The nose of a tracked mower needs a removable cover over batteries and lift gear: 400 a year. Coordinates are x rearward from the roller axle, z up from the ground, y from the middle.

It fits between two side plates, inner faces at y ±296, and lies flush with their edges. These rise at x -396 from z 264 to 444, turn through a 48 mm radius and climb at 19° to x -70, z 556. From there they run level. Each plate has 6.6 mm holes for M6 screws at (x, z) -385, 316; -385, 382; -322, 450; -194, 494; -67, 540. The engine below can rise to z 509 at x -92, and to z 533 from x -60 rearward.

The front carries two lamps, at y ±182, z 342. Each has two M4 screws 80 mm apart, a socket 11 mm across, and a guard on four M6 screws, 150 × 42 mm. Expect branches, rain and engine vibration.

It carries only lamps and knocks from branches, so 1.5 mm DC01 is enough. One sheet, laser-cut and folded, follows the plates' edges from chin to top. The wide nose bend is made in many small steps on the brake, with no special tool.

The sheet is 591 mm wide, 0.5 mm short of each side plate, so the painted edges don't rub. Only the side tabs touch the plates. There are three a side, folded in, with pressed-in M6 nuts at the five screw places, so the hood comes off from outside with one key. Notches and relief slots at the tabs' ends keep the bends from tearing.

The chin turns back under and the rear edge turns down 12 mm. Both stiffen a free edge and keep it from cutting hands. The rear edge ends at z 544, 11 mm above the raised engine. Each lamp has a 12 mm hole for its socket, and its guard screws into pressed-in nuts.

The part in CadQuery (millimetres):

```python
"""Hood."""

import math
import cadquery as cq

SIDES = (-1, 1)  # left, right
HALF = 300
PLATE = 4
COVER = 1.5
INSIDE, COVER_GAP = HALF - PLATE, 0.5  # the covers' edges clear the side plates, and only their tabs touch
NOSE = -396
TOP = 556
HOOD_KNEE, HOOD_END, HOOD_SLOPE, NOSE_R = -70, -20, 19, 48
BROW = TOP - (HOOD_KNEE - NOSE) * math.tan(math.radians(HOOD_SLOPE))
CHIN, HOOD_LIP, HOOD_HEM = 264, 13, 12
HOOD_TABS = [((NOSE, 0), 90, 298, 398, 22, [(316, 11), (382, 11)]),
             ((NOSE, BROW), HOOD_SLOPE, 52, 228, 29, [(72, 18), (207, 18)]),
             ((HOOD_KNEE, TOP), 0, 7, 41, 26, [(3, 16)])]
CLEAR = {3: 3.4, 4: 4.5, 5: 5.5, 6: 6.6, 8: 9, 10: 11}
CLINCH = {5: (6.4, 8.7, 2), 6: (8.7, 11, 4)}  # self-clinching nuts: hole, body and its height
LAMP_Y = 182
LAMP_Z = 342
LAMP_STUDS = 80
CAGE_SCREWS = (150, 42)


def outline(plane, *points):
    """A closed wire on a plane from corners (x, y) or (x, y, radius)."""
    corners = []
    for k, point in enumerate(points):
        here = cq.Vector(*point[:2])
        back, on = ((cq.Vector(*points[i % len(points)][:2]) - here).normalized() for i in (k - 1, k + 1))
        radius = point[2] if len(point) > 2 else 0
        half = back.getAngle(on) / 2
        cut = radius / math.tan(half)
        crown = here + (back + on).normalized() * (radius / math.sin(half) - radius) if radius else None
        corners.append((here + back * cut, crown, here + on * cut))
    last = corners[-1][2]
    profile = cq.Workplane(plane).moveTo(last.x, last.y)
    for start, crown, end in corners:
        if (start - last).Length > 1e-6:
            profile = profile.lineTo(start.x, start.y)
        if crown is not None:
            profile = profile.threePointArc(crown, end)
        last = end
    return profile.close()


def folded(plane, thickness, *points):
    """The section of a bent sheet that lies to the right of a line of corners (x, y, inside radius)."""
    ways = [(cq.Vector(*b[:2]) - cq.Vector(*a[:2])).normalized() for a, b in zip(points, points[1:])]
    near, far = [], []
    for point, a, b in zip(points, ways[:1] + ways, ways + ways[-1:]):
        shift = cq.Vector(a.y + b.y, -a.x - b.x) * (thickness / (1 + a.dot(b)))
        radii = (0, 0) if len(point) < 3 else (point[2], point[2] + thickness)[::1 if a.cross(b).z > 0 else -1]
        near.append((*point[:2], radii[0]))
        far.append((point[0] + shift.x, point[1] + shift.y, radii[1]))
    return outline(plane, *near, *far[::-1])


def side_tab(start, angle, begin, end, depth, screws):
    """A tab folded in along a cover's left edge: the notch that it needs, and the tab."""
    way = cq.Vector(math.cos(math.radians(angle)), 0, math.sin(math.radians(angle)))
    origin = cq.Vector(start[0], -INSIDE, start[1]) + way * begin
    edge = cq.Plane(origin, way, cq.Vector(0, -1, 0))  # y points out of the cover
    length, bend = end - begin, 2 * COVER

    face = cq.Plane(origin, way, edge.yDir)
    notch = cq.Workplane(face).moveTo(length / 2, 0).rect(length, 2 * bend).extrude(-COVER)
    notch = notch.union(
        cq.Workplane(face)
        .pushPoints([(-COVER / 2, 0), (length + COVER / 2, 0)])
        .slot2D(2 * (bend + COVER), COVER, 90)
        .extrude(-COVER)
    )

    section = cq.Plane(origin, cq.Vector(0, 1, 0), way)
    tab = folded(section, COVER, (0, -bend), (0, 0, COVER), (bend, 0)).extrude(length)
    tab = tab.union(
        outline(edge, (0, -bend), (0, -depth, 4), (length, -depth, 4), (length, -bend)).extrude(-COVER)
    )
    for far, deep in screws:
        if min(far - begin, end - far) < 8:
            # an ear round a screw at the tab's end
            ear = cq.Workplane(edge).moveTo(far - begin, -deep).circle(min(10, deep - bend - 1))
            tab = tab.union(ear.extrude(-COVER))
    holes = (
        cq.Workplane(edge)
        .pushPoints([(far - begin, -deep) for far, deep in screws])
        .circle(CLINCH[6][0] / 2)
        .extrude(-COVER)
    )
    return notch, tab.cut(holes)


hood = folded(
    "XZ", COVER,
    (NOSE + HOOD_LIP, CHIN), (NOSE, CHIN + HOOD_LIP, COVER), (NOSE, BROW, NOSE_R - COVER),
    (HOOD_KNEE, TOP, COVER), (HOOD_END, TOP, COVER), (HOOD_END, TOP - HOOD_HEM),
).extrude(INSIDE - COVER_GAP, both=True)

for row in HOOD_TABS:
    notch, tab = side_tab(*row)
    hood = hood.cut(notch).cut(notch.mirror("XZ"))
    hood = hood.union(tab).union(tab.mirror("XZ"))

for side in SIDES:
    hood = hood.cut(
        cq.Workplane("YZ", origin=(NOSE, side * LAMP_Y, LAMP_Z))
        .circle(6)  # lamp socket
        .rarray(LAMP_STUDS, 1, 2, 1)
        .circle(CLEAR[4] / 2)
        .rarray(*CAGE_SCREWS, 2, 2)
        .circle(CLINCH[6][0] / 2)
        .extrude(COVER)
    )

result = hood
```
